A tester sends red light into any fibre plug with a 2.5 mm ferrule. This part joins plug and laser, and fixes both to the deck. Z is outward from the deck's face, on the port's axis.

The deck is 2.5 mm thick. Its hole is 8.2 mm across with a flat 3.55 mm from the axis. Behind it go a 0.5 mm earth lug and an M8 x 0.75 nut, 2 mm thick. The laser module comes from behind: a 2.5 mm stub ending at Z 3.5, a 4.7 mm neck between Z -6 and -2.45, and a wider case that stops at Z -6.

A split sleeve, 3.2 x 11.4 mm, is centred on the stub's end and aligns the plug. It must float, yet stay in when plugs are pulled. Plug housings leave room for a tube of up to 4.8 mm round the ferrule. Static from the user's hand should go to earth, not into the laser.

Earthing through the nut and lug calls for metal, and three bores on one axis call for a lathe. The barrel is turned brass, nickel-plated.

From behind, a 4.75 mm bore takes the laser's neck, with a thin gap for glue. Next comes a 3.3 mm bore from Z -2.4 to 9.4, which gives the sleeve 0.2 mm of play at each end. The last 0.6 mm narrows to 2.6 mm: a ferrule passes, the 3.2 mm sleeve does not. A small countersink guides the plug in.

Outside, the nozzle is 4.7 mm across, to enter plug housings, and ends at Z 10. Its wall round the sleeve is 0.7 mm. A 6.5 mm step and a 10 mm flange, 1.2 mm thick, lead down to the deck.

The M8 stud reaches Z -6, 1 mm beyond the nut. A flat milled 3.5 mm from the axis fits the D-shaped hole, so the barrel cannot turn while the nut is tightened.

The model, in FreeCAD:

```python
"""Laser barrel."""

import FreeCAD as App
import Part
from FreeCAD import Vector

RELIEF = 1.2
STUD_D = 8
STUD_L = 6
STUD_NECK = 6.8
STUD_FLAT = 3.5
FERRULE_D = 2.5
SLEEVE_L = 11.4
SLEEVE_BORE = 3.3
SLEEVE_PLAY = 0.2
SC_HOLDER = 4.7
BARREL = [(10, 1.2), (6.5, 3.5), (SC_HOLDER, 10)]  # diameter and top of flange, step and nozzle
CAN_BORE = 4.75
STUB_Z = 3.5
LASER_SLEEVE = STUB_Z - SLEEVE_L / 2
LASER_BORES = [(CAN_BORE, LASER_SLEEVE - SLEEVE_PLAY), (SLEEVE_BORE, LASER_SLEEVE + SLEEVE_L + SLEEVE_PLAY), (FERRULE_D + 0.1, BARREL[2][1])]


def turned(points):
    """A solid of revolution about Z, from (diameter, z)."""
    outline = [Vector(d / 2, 0, z) for d, z in points]
    face = Part.Face(Part.makePolygon(outline + outline[:1]))
    return face.revolve(Vector(0, 0, 0), Vector(0, 0, 1), 360)


STUD = [(STUD_D - 1, -STUD_L), (STUD_D, 0.5 - STUD_L), (STUD_D, -RELIEF), (STUD_NECK, -RELIEF), (STUD_NECK, 0)]

(flange, a), (step, b), (nozzle, top) = BARREL
barrel = turned(STUD + [(flange, 0), (flange, a - 0.3), (flange - 0.6, a), (step, a), (step, b - 0.3), (step - 0.6, b), (nozzle, b), (nozzle, top - 0.2), (nozzle - 0.4, top), (0, top), (0, -STUD_L)])
for (_, low), (d, high) in zip([(0, -STUD_L)] + LASER_BORES, LASER_BORES):
    barrel = barrel.cut(Part.makeCylinder(d / 2, high - low, Vector(0, 0, low)))
barrel = barrel.cut(Part.makeCone(1.5, 0, 1.5, Vector(0, 0, top), Vector(0, 0, -1)))
barrel = barrel.cut(
    Part.makeBox(1, STUD_D, STUD_L - RELIEF / 2, Vector(STUD_FLAT, -STUD_D / 2, -STUD_L))
)

result = barrel.removeSplitter()
Part.show(result)
```
